Water must not creep into a robot's hull under the flange that carries its drive shaft. Design the seal for this joint.

The flange is 100 mm across and flat. A 62 mm pilot on it passes through the hull wall, which is painted, welded aluminium. Four M8 screws on an 82 mm circle, at 45° to the vertical, clamp the joint with about 15 kN each. Take the pilot's axis as datum.

The flange also holds the sprocket square to the track through kerb shocks, so the joint must stay stiff and may be at most 1 mm thick. Rain, mud and some grease, -20 to +50 °C. The joint is opened only for a bearing change. 50 a year.

Stiffness decides the material. Four screws at 15 kN press 60 kN onto about 4,480 mm², or 13 MPa. Soft rubber would squeeze out at that pressure and let the flange tilt. Oiled gasket card stands it, and still beds into the paint's unevenness.

I choose 0.5 mm, half of what is allowed, since a thin sheet settles less under the screws.

The outline follows the flange at 100 mm. The bore is 63 mm, half a millimetre clear of the pilot all round, so the card slides over it without tearing. Four 9 mm holes pass the M8 screws.

At fifty a year a cutting die is not worth making, and the laser cuts card from the drawing.

The part in OpenSCAD (millimetres):

```openscad
// Housing gasket.

$fn = 192;

LEAD_IN = 0.5;
CLEARANCE_8 = 9;
HOUSING_PILOT = 62;
HOUSING_FLANGE_D = 100;
HOUSING_BOLT_CIRCLE = 82;
PAPER_T = 0.5;

module circle_of(diameter, count, start = 0) {
    for (k = [0 : count - 1])
        rotate(start + 360 * k / count)
            translate([diameter / 2, 0])
                children();
}

linear_extrude(height = PAPER_T)
    difference() {
        circle(d = HOUSING_FLANGE_D);
        circle(r = HOUSING_PILOT / 2 + LEAD_IN);
        circle_of(HOUSING_BOLT_CIRCLE, 4, 45)
            circle(d = CLEARANCE_8);
    }
```
